The driven wheel of a toy's track comes in two halves. This is the inner half, which pulls the belt.

Datum: the joint with the outer half, z outward.

- Shaft: 5 mm hexagon from z = -21.1 to -7.6, 6 mm round behind it. Torque 0.28 N m at the motor's peak, 0.41 N m at most.
- Outer half: five 4.4 mm posts with screw pilots at 27.3 mm radius, ending at z = -12.9. A collar with a 10.14 mm bore covers z = -9.1 to -7.6. Its rim has a 35 mm radius.
- Belt: 10.8 mm wide, 2 mm thick, inner face at 34 mm radius, 6.11 mm pitch. Its teeth are 1.7 mm high, 2.6 mm wide at the root and 0.9 mm at the tip.
- The fixed cover behind is at z = -26.7; a 9.5 mm bearing snout reaches z = -24.7.
- 200,000 a year.

At 35 mm, the middle of the belt, a 6.11 mm pitch gives 36 notches. They are 1.85 mm deep, so the belt rests on the lands and not on its tooth tips. The seat is 11.9 mm wide, and an inner flange of 35.4 mm radius guides the belt while leaving it 0.6 mm proud to meet the floor.

It is moulded in ABS, with two core pins that meet halfway along the hexagon. The socket is 4.9 mm across flats there and opens to 5.02 mm at the ends. It grips about 10 mm of shaft, and the flats bear roughly 6 MPa at the motor's peak.

A 2.5 mm web with five ribbed arms joins hub and rim. Shallow sockets locate the posts, and the screws go in from the back. The flange ends 3.5 mm from the cover, and its edge has 108 fine ribs.

The model, in CadQuery:

```python
"""Drive drum. Pressed onto the shaft's hexagon, whose flats bear 6 MPa at the motor's peak. The socket is tightest halfway, and its draft runs out to the shaft's size."""

from math import cos, degrees, radians, sin, tan
import cadquery as cq

DRAFT = 0.7
AXLE_Z = 36
BELT_THICK = 2
BELT_R = AXLE_Z - BELT_THICK
SPROCKET_TEETH = 36
BELT_TOOTH = 1.7
SEAT_DEPTH, DRUM_DEPTH, WEB, WEB_R = 11.9, 23.2, 2.5, 21.5
FLANGE_R, FLANGE_RIBS = 35.3, 108
SPOKES = 5
HUB_R = 7
HUB_BACK = -7.6
RIM_SCREW_R = 27.3
DRUM_HUB_R = 5
DRUM_HUB_END = -20.5
HUB_WAIST = (DRUM_HUB_END + HUB_BACK) / 2
POST_END = -SEAT_DEPTH - 1
HEX_AF = 5
HEX_PRESS = 0.1
SMALL_CLEAR = 1.2
SMALL_BOSS = 2.2
ORIGIN = [(0, 0)]


def polar(r, angle):
    return r * cos(radians(angle)), r * sin(radians(angle))


def lean(height, draft=DRAFT):
    return abs(height) * tan(radians(draft))


def post(spots, root, tip, r, draft=DRAFT):
    """Round posts or core holes along z: radius r at the tip, wider at the root by the draft."""
    height = abs(tip - root)
    start, way = cq.Vector(0, 0, root), cq.Vector(0, 0, 1 if tip > root else -1)
    if draft:
        solid = cq.Solid.makeCone(r + lean(height, draft), r, height, start, way)
    else:
        solid = cq.Solid.makeCylinder(r, height, start, way)
    return cq.Workplane("XY").pushPoints(spots).eachpoint(lambda loc: solid.moved(loc), True)


def hexagon(z, across):
    r = across / 2 / cos(radians(30))
    corners = [polar(r, 60 * k) for k in range(6)]
    return cq.Workplane("XY", origin=(0, 0, z)).polyline(corners).close().val()


def rim_screws():
    return [polar(RIM_SCREW_R, 360 * k / SPOKES) for k in range(SPOKES)]


def notched(z, r, count, top, bottom, depth):
    """A circle with flat-sided notches, the first on +x."""
    step, wide, narrow = 360 / count, degrees(top / 2 / r), degrees(bottom / 2 / (r - depth))
    outline = cq.Workplane("XY", origin=(0, 0, z)).moveTo(*polar(r, -wide))
    for k in range(count):
        a = k * step
        outline = (
            outline.lineTo(*polar(r - depth, a - narrow))
            .lineTo(*polar(r - depth, a + narrow))
            .lineTo(*polar(r, a + wide))
            .threePointArc(polar(r, a + step / 2), polar(r, a + step - wide))
        )
    return outline.close().val()


def drum_flange():
    """The finely ribbed inner flange, the spoked web and the hub."""
    web = -SEAT_DEPTH - WEB
    ribs = [
        notched(z, FLANGE_R - less, FLANGE_RIBS, 1.1 + less, 0.6 + less, 0.6)
        for z, less in ((web, 0), (-DRUM_DEPTH, 0.2))
    ]
    floor = cq.Workplane("XY", origin=(0, 0, web))
    rim = floor.circle(FLANGE_R + 0.1).circle(WEB_R).extrude(WEB)
    spokes = floor.polarArray(RIM_SCREW_R / 2, 0, 360, SPOKES).box(
        RIM_SCREW_R, 6.5, WEB, centered=(True, True, False), combine=False
    )
    hub = cq.Workplane("XY", origin=(0, 0, web)).circle(HUB_R).extrude(WEB)
    return (
        cq.Workplane(obj=cq.Solid.makeLoft(ribs, True))
        .cut(post(ORIGIN, -DRUM_DEPTH, web, FLANGE_R - 3.5, 1))
        .union(rim)
        .union(hub)
        .union(spokes)
        .union(post(rim_screws(), web, web - 2.4, 3.6))
        .cut(post(rim_screws(), web - 2.4, web, 2.4, 2))
        .cut(post(rim_screws(), web, -SEAT_DEPTH, SMALL_CLEAR, 0))
        .cut(post(rim_screws(), -SEAT_DEPTH, POST_END, SMALL_BOSS + 0.1, 25))
        .union(post(ORIGIN, -SEAT_DEPTH, HUB_BACK, DRUM_HUB_R))
        .union(post(ORIGIN, web, DRUM_HUB_END, DRUM_HUB_R))
        .union(web_ribs(web))
    )


def web_ribs(web):
    length, width, height = RIM_SCREW_R - 6.8, 1.5, 2
    stiffener = (
        cq.Workplane("XY", origin=(0, 0, web))
        .rect(length + 2 * lean(height), width + 2 * lean(height))
        .workplane(offset=-height)
        .rect(length, width)
        .loft(ruled=True)
        .val()
    )
    return (
        cq.Workplane("XY")
        .polarArray(RIM_SCREW_R / 2 + 0.3, 0, 360, SPOKES)
        .eachpoint(lambda loc: stiffener.moved(loc), True)
    )


def belt_seat():
    ends = ((-SEAT_DEPTH, 0), (0, 0.12))
    teeth = [
        notched(z, BELT_R - less, SPROCKET_TEETH, 3.2 + 2 * less, 1.8 + 2 * less, BELT_TOOTH + 0.15)
        for z, less in ends
    ]
    return cq.Workplane(obj=cq.Solid.makeLoft(teeth, True)).cut(
        post(ORIGIN, 0, -SEAT_DEPTH, RIM_SCREW_R + SMALL_BOSS + 0.85)
    )


drum = drum_flange().union(belt_seat())
for mouth in (DRUM_HUB_END, HUB_BACK):
    socket = [
        hexagon(z, HEX_AF - HEX_PRESS + 2 * lean(z - HUB_WAIST, 0.55))
        for z in (mouth, HUB_WAIST)
    ]
    drum = drum.cut(cq.Workplane(obj=cq.Solid.makeLoft(socket, True)))

result = drum.cut(post(ORIGIN, DRUM_HUB_END, DRUM_HUB_END + 0.8, HEX_AF / 2 - 0.1, 45))
```
